On the right flank of a clear nitrogen cabinet, an upright strip carries the door's catch at its front and a small relief valve hidden behind it, and leads chamber gas to that valve. Datum: the cabinet's front face and underside.

- Joined gas-tight to the side wall, 6 mm dissipative PVC, 337 mm high with floor and roof. The wall has a 4.8 mm gas hole 12 mm behind the front, 28 mm up.
- Catch: seats 7 mm in front of the datum; two M4 screws at heights 135.2 and 173.2, reaching 10 mm in. Its foot is 12 mm wide. It pulls forwards with up to 80 N.
- Relief valve: seats 24 mm behind the datum; inlet at height 28 inside a 6 mm O-ring; two M3 screws at 21 and 51, reaching 7 mm in.
- Screws and valve inlet lie 6 mm out from the side wall.
- 400 a year, 0 to 40 °C.

The strip is cemented along the wall, so it is PVC too. A 12 mm sheet puts the screw line in its middle and leaves 4 mm of plastic on each side of an M4 thread. Routed to 31 x 337 mm, it reaches from the catch's seat to the valve's.

Plastic threads need length. The M4 holes are threaded 11.5 mm deep, so the screws engage over 10 mm, 2.5 diameters, for 40 N each. The M3 threads are 8.5 mm deep for 7 mm of screw.

Two drilled bores replace any outside pipe. One of 4.8 mm enters from the wall side, 8.8 mm deep. The other, 5 mm wide, enters from the rear edge and meets it 12 mm in. The first drill's point stops 1.8 mm short of the outer face, which stays closed and clean. Between the 5 mm bore and the lower M3 thread 3 mm of plastic remains. Both bores open only onto sealed faces, so nothing needs plugging.

The model, in CadQuery:

```python
"""Catch lip, lying on its wall side: x runs back from the cabinet's front face, y up from its underside, z out from the side wall."""

import math
import cadquery as cq

HEIGHT = 337
LIP_T = 12
CATCH_LIP_Y = (-7, 24)
DOOR_Z = 155
CATCH_PITCH = 38
CATCH_Z = DOOR_Z - 0.8  # level with the tongue once the door hangs in its hinges' play
RELIEF_Z = 17
PORT_Y = 12
PORT_Z = 11
RELIEF_SCREW_ZS = (4, 34)
PORT_D = 4.8
DUCT_D = 5
PORT_DEPTH = LIP_T / 2 + 2.8
POINT = 1 / math.tan(math.radians(59))


def about(size, middle=0):
    return middle - size / 2, middle + size / 2


def facing(point, way):
    """A place whose z axis points the given way."""
    ways = {"+x": (1, 0, 0), "-x": (-1, 0, 0), "-z": (0, 0, -1)}
    return cq.Plane(origin=point, normal=ways[way]).location


def blind_hole(place, d, depth, thread=0, thread_depth=0):
    """What a twist drill, and a tap after it, take out below the place's z = 0."""
    mouth = [(thread / 2, 0), (thread / 2, -thread_depth), (d / 2, -thread_depth)] if thread else [(d / 2, 0)]
    hole = (
        cq.Workplane("XZ")
        .polyline([(0, 0), *mouth, (d / 2, -depth), (0, -depth - d / 2 * POINT)])
        .close()
        .revolve(360, (0, 0), (0, 1))
    )
    return cq.Workplane(obj=hole.val().moved(place))


CATCH_TAP, RELIEF_TAP = (3.3, 14, 4, 11.5), (2.5, 10.5, 3, 8.5)

lip = (
    cq.Workplane("XY")
    .box(CATCH_LIP_Y[1] - CATCH_LIP_Y[0], HEIGHT, LIP_T, centered=False)
    .translate((CATCH_LIP_Y[0], 0, 0))
)
for z in about(CATCH_PITCH, CATCH_Z):
    lip = lip.cut(blind_hole(facing((CATCH_LIP_Y[0], z, LIP_T / 2), "-x"), *CATCH_TAP))
for z in RELIEF_SCREW_ZS:
    lip = lip.cut(blind_hole(facing((CATCH_LIP_Y[1], RELIEF_Z + z, LIP_T / 2), "+x"), *RELIEF_TAP))

# two crossing bores lead chamber gas to the relief valve
port = blind_hole(facing((PORT_Y, RELIEF_Z + PORT_Z, 0), "-z"), PORT_D, PORT_DEPTH)
duct = blind_hole(
    facing((CATCH_LIP_Y[1], RELIEF_Z + PORT_Z, LIP_T / 2), "+x"), DUCT_D, CATCH_LIP_Y[1] - PORT_Y
)

result = lip.cut(port).cut(duct)
```
